- The straight middle of a small nitrogen bottle on a space probe's arm.
- Pressure: 200 bar at 20 °C, about 240 at 60 °C, held for years without loss, so no seals along its length.
- A half-round dome closes each end and is made to this part's section.
- Outside, a saddle and a band grip it on a 48 mm diameter.
- It must hold at least 0.14 litre. Between the domes there is room for 125 mm before the outlet valve meets the next fitting.
- Mass counts, as on everything that flies.
- 3 a year.

Without seals, the domes have to be welded on, and that settles the material. Aluminium 6061 loses about half its strength beside a weld; titanium grade 2 is used soft and keeps its 275 MPa yield.

The saddle fixes 48 mm outside. With a 3 mm wall the hoop stress at the bore is 20 × (24² + 21²) / (24² - 21²) = 151 MPa at 200 bar, a factor of 1.8 below yield. At 240 bar it is 181 MPa, and 1.5 is left. A 2 mm wall would see 276 MPa there, and yield. At 112 mm long the bore holds 0.155 litre, and the barrel weighs 0.21 kg.

It is turned from tube, half in each chucking, and polished. The ends are left square, with no broken edges, so that a butt weld can go through the whole wall.

The part in CadQuery (millimetres):

```python
"""Bottle barrel."""

import cadquery as cq

BOTTLE = 48
BOTTLE_WALL = 3
BARREL_L = 112

# square ends, for butt welds through the whole wall
barrel = (
    cq.Workplane("XY")
    .circle(BOTTLE / 2)
    .circle(BOTTLE / 2 - BOTTLE_WALL)
    .extrude(BARREL_L)
)

result = barrel
```
